An accessory post of 40 mm square tube, which the buyer adds, has to stand upright on the steel hood of a mowing head and lift out by hand. The hood there is 3 mm sheet that slopes at 45°, falling toward the rear, and the post's axis is vertical, 290 mm to the right of the machine's centre. Allow for a push of 100 N at 600 mm above the point where that axis meets the sheet, with vibration, rain and mud, for 300 machines a year.

The post is square, so a short length of square tube is already the right socket, and it stops the post from turning. I take 50 x 50 x 3 in S235, which is 44 mm inside. The 4 mm of play lets a muddy post go in and out, at the cost of a few degrees of lean.

One end is sawn square and the other at 45° to sit on the hood. On the axis the socket is 75 mm tall, with 50 mm at the front wall and 100 mm at the rear. The push makes 60 N m at the foot, which is only 7 MPa in the tube, or 9 MPa with the drain notch's width taken out of it; the 3 mm hood round the weld is the softer part, and wants a test.

It is welded to the hood and coated with it. The hood closes the foot, and without a drain water and mud would collect from the low rear corner upward and could fill the socket to its rim. So the rear wall has a notch 12 mm wide and 10 mm high in the middle of its foot, which the weld leaves open, and water runs out there and down the hood. Mud can clog it, and is poked out with the post lifted.

The part in build123d (millimetres):

```python
"""Hood socket. The origin is where the post's axis meets the hood's outside, not the machine's centre; y points to the rear and z up."""

from math import radians, sin, tan
from build123d import *

Y = Vector(0, 1, 0)
Z = Vector(0, 0, 1)
HOOD_LINE = [(-625, 165), (-625, 325), (-725, 425), (-870, 425), (-1000, 335), (-1000, 305)]
SOCKET, SOCKET_TOP = (-290, -690), 465
DRAIN_W, DRAIN_H = 12, 10  # the notch in the rear wall's foot, which the weld leaves open


def wire(points):
    """A closed outline; a third number rounds that corner."""
    spots, ends = [Vector(p[0], p[1]) for p in points], []
    for k, p in enumerate(points):
        here, r = spots[k], p[2] if len(p) > 2 else 0
        a, b = (spots[k - 1] - here).normalized(), (spots[(k + 1) % len(spots)] - here).normalized()
        half = radians(a.get_angle(b)) / 2
        ends.append((here + a * r / tan(half), here + (a + b).normalized() * (r / sin(half) - r),
                     here + b * r / tan(half)) if r else (here,))
    edges = []
    for this, after in zip(ends, ends[1:] + ends[:1]):
        if len(this) == 3:
            edges.append(Edge.make_three_point_arc(*this))
        if (this[-1] - after[0]).length > 1e-5:
            edges.append(Edge.make_line(this[-1], after[0]))
    return Wire(edges)


def box(u0, u1, v0, v1, r=0):
    return wire([(u0, v0, r), (u1, v0, r), (u1, v1, r), (u0, v1, r)])


def sketch(outline, cuts=(), on=Plane.XY):
    """A face on that plane, with its openings, that looks along the plane's normal."""
    face = Face(outline if isinstance(outline, Wire) else wire(outline), list(cuts))
    return on.location * (face if face.normal_at().Z > 0 else -face)


def pad(outline, start, end, on=Plane.XY, cuts=(), mode=Mode.ADD):
    """Extrudes an outline between two heights above a plane."""
    extrude(sketch(outline, cuts, on.offset(start)), amount=end - start, dir=on.z_dir, mode=mode)


def square_tube(w, h, wall, start, end, on=Plane.XY):
    pad(box(-w / 2, w / 2, -h / 2, h / 2, wall + 1), start, end, on, [box(wall - w / 2, w / 2 - wall, wall - h / 2, h / 2 - wall, 1)])


SOCKET_FOOT = sum(HOOD_LINE[1]) - SOCKET[1]  # on the hood's back, which slopes at 45 degrees

with BuildPart() as part:
    square_tube(50, 50, 3, -30, SOCKET_TOP - SOCKET_FOOT)
    split(bisect_by=Plane((0, 0, 0), z_dir=Y + Z))
    # The rear wall's outside stands on the hood at y = 25, z = -25
    pad([(-DRAIN_W / 2, -30), (DRAIN_W / 2, -30), (DRAIN_W / 2, DRAIN_H - 25, 5), (-DRAIN_W / 2, DRAIN_H - 25, 5)], -26, -20, Plane.XZ,
        mode=Mode.SUBTRACT)

result = part.part
```
